The lower body of a mobile robot, 550 x 740 mm with 100 mm corner radii, is closed by two equal covers that meet at mid-length, one for each end. A cover spans from 26 to 164 mm above the floor, and hides a base plate and an upper floor sheet whose edges lie 2 and 1.8 mm inside the body's outline. At the end it leaves free a panel 251 x 72 mm with fully rounded ends, centred 87.5 mm above the floor, which stays on the robot. Four brackets, spot-welded inside each cover, stand on the base plate and are screwed to it from below. Carts and boots will knock the cover, and a fitter must take it off along the robot's length without lifting the robot. We need 800 a year.

The cover is a U in plan: one end, two corners and half of each side. Its sides are straight, so it slides off endwise, past the wheels and over the panel. The brackets' screws are M4 x 10 with hexagon heads, 15 mm inside the outline: a spanner reaches them from the side, and at 12.8 mm with the head they drop out in the 26 mm under the base plate.

The floor sheet leaves 1.8 mm inside the outline, which limits the wall. At 1.5 mm it keeps 0.3 mm of play there. Brushed 304 needs no paint that knocks could chip.

Each blank is laser cut flat, with its window, and then rolled at both corners to the 100 mm radius. That needs no press tool, which 800 pieces a year would hardly repay. The window is 252 x 73 mm, so 0.5 mm shows evenly round the panel. Each cover ends 0.2 mm short of mid-length, which leaves a 0.4 mm seam and lets both seat fully. At 138 mm high, its edges lie flush with the base plate's underside and the floor sheet's top.

The part in FreeCAD (millimetres):

```python
"""Lower cover. Its lower edge lies on z = 0, which is 26 mm above the floor."""

import FreeCAD as App
import Part
from FreeCAD import Vector

WIDTH = 550
LENGTH = 740
CORNER = 100
COVER_T = 1.5
SKIN_Z = 26
SLOT_Z = 164
SEAM = 0.4  # between the lower covers, at the sides
PANEL_L = 251
PANEL_H = 72
PANEL_Z = 87.5
PANEL_GAP = 0.5

HEIGHT = SLOT_Z - SKIN_Z


def outline(inset):
    """The body's plan, drawn in by inset."""
    width = WIDTH - 2 * inset
    length = LENGTH - 2 * inset
    block = Part.makeBox(width, length, HEIGHT, Vector(-width / 2, -length / 2, 0))
    corners = [e for e in block.Edges if e.BoundBox.ZLength > HEIGHT / 2]
    return block.makeFillet(CORNER - inset, corners)


cover = outline(0).cut(outline(COVER_T))
cover = cover.cut(Part.makeBox(2 * WIDTH, LENGTH, HEIGHT, Vector(-WIDTH, -SEAM / 2, 0)))

r = PANEL_H / 2 + PANEL_GAP
x = PANEL_L / 2 + PANEL_GAP - r
y = -LENGTH / 2
z = PANEL_Z - SKIN_Z
slot = Part.Wire([
    Part.LineSegment(Vector(-x, y, z - r), Vector(x, y, z - r)).toShape(),
    Part.Arc(Vector(x, y, z - r), Vector(x + r, y, z), Vector(x, y, z + r)).toShape(),
    Part.LineSegment(Vector(x, y, z + r), Vector(-x, y, z + r)).toShape(),
    Part.Arc(Vector(-x, y, z + r), Vector(-x - r, y, z), Vector(-x, y, z - r)).toShape(),
])
cover = cover.cut(Part.Face(slot).extrude(Vector(0, COVER_T, 0)))

result = cover.removeSplitter()
Part.show(result)
```
